- Carries a robot's survey camera on the output flange of a tilt drive.
- Datum: the tilt axis on the flange's face.
- Flange: 36.7 mm across, four M4 threads 5.5 deep on a 26 mm circle at 45°. Its open 14 mm bore must be closed against rain.
- Camera: upright stem, 12 mm across and 17 long, with an M5 thread in its end. The stem's axis is 10 mm outboard and 33 mm ahead; the camera rests on a face 33 mm above the datum.
- The camera comes off upward, without tools.
- The drive's case begins 5 mm inboard of the flange's face.
- A knock can bring 18 N m before the drive slips.
- 30 a year.

The camera must not shake, and the bracket also serves as the lid of the hollow shaft. A solid milled piece in 6061 does both.

A rounded pad, 36 mm across and 12 mm thick, covers the flange's bore. Bare metal faces would let rain creep in between them, so the pad is fitted with a bead of sealant round the bore, inside the screws. The screw holes are counterbored 4 mm, so M4 × 12 screws sit flush and reach 4 mm into the flange. At 18 N m each carries 18 / (4 × 0.013) = 350 N, which is modest for M4.

From the pad an arm runs forward to a block 20 mm wide and 24 mm high. The stem's bore leaves 4 mm of wall on each side. It is 17.5 mm deep for a 17 mm stem, so the camera rests on the top face and not on the stem's end. A 5.5 mm hole through the floor takes a thumb screw from below, which draws the camera down. All of it lies outboard of the flange's face and clears the case as it turns.

The model, in CadQuery:

```python
"""Survey bracket. The brief's datum lies at (-71, 0, 32); -x points outboard, -y ahead and z up."""

import cadquery as cq

THREADS = {2: (0.4, 2.4, 3.8, 1.5), 3: (0.5, 3.4, 5.5, 2.5), 4: (0.7, 4.5, 7, 3), 5: (0.8, 5.5, 8.5, 4), 6: (1, 6.6, 10, 5), 8: (1.25, 9, 13, 6)}
LEAD_IN = 0.4
TILT_FACE = -66
TILT_Z = 32
AIM_FLANGE_OUT = 5
AIM_PCD = 26
TILT_FLANGE = TILT_FACE - AIM_FLANGE_OUT
BRACKET_T = 12
SURVEY_SOCKET = (-81, -33, 65)
SURVEY_BLOCK = 24
STEM_D = 12
SURVEY_STEM = 17

(x, y, top), flange = SURVEY_SOCKET, TILT_FLANGE

plate = (
    cq.Workplane("YZ", origin=(flange, 0, 0))
    .polyline([
        (y - 14, top),
        (y - 14, top - SURVEY_BLOCK),
        (-18, top - SURVEY_BLOCK),
        (-18, TILT_Z - 18),
        (18, TILT_Z - 18),
        (18, TILT_Z + 18),
        (y + 12, TILT_Z + 20),
        (y + 12, top),
    ])
    .close()
    .extrude(-BRACKET_T)
    .edges("|X and (<Z or >Y)")
    .fillet(17)
    .edges("|X")
    .edges(cq.selectors.BoxSelector(
        (flange - BRACKET_T - 1, y + 11, top - SURVEY_BLOCK - 1),
        (flange + 1, -17, TILT_Z + 21),
    ))
    .fillet(5)
)

block = (
    cq.Workplane("YZ", origin=(flange, 0, 0))
    .moveTo(y - 14, top - SURVEY_BLOCK)
    .rect(26, SURVEY_BLOCK, centered=False)
    .extrude(2 * (x - flange))
)

# A bored seat with a lead-in and a flat shoulder.
part = (
    plate.union(block)
    .copyWorkplane(cq.Workplane("XY", origin=SURVEY_SOCKET))
    .circle(STEM_D / 2)
    .cutBlind(-(SURVEY_STEM + 0.5))
    .edges("%CIRCLE and >Z")
    .chamfer(LEAD_IN)
)

# a thumb screw draws the camera down on its seat
part = part.copyWorkplane(cq.Workplane("XY", origin=SURVEY_SOCKET)).hole(THREADS[5][1])

# Holes of a piece that is screwed to the tilt shaft's flange and closes its bore, from its far face
result = (
    part.copyWorkplane(cq.Workplane("ZY", origin=(flange - BRACKET_T, 0, TILT_Z)))
    .polarArray(AIM_PCD / 2, 45, 360, 4)
    .cboreHole(THREADS[4][1], THREADS[4][2] + 0.5, BRACKET_T - 8)
)
```
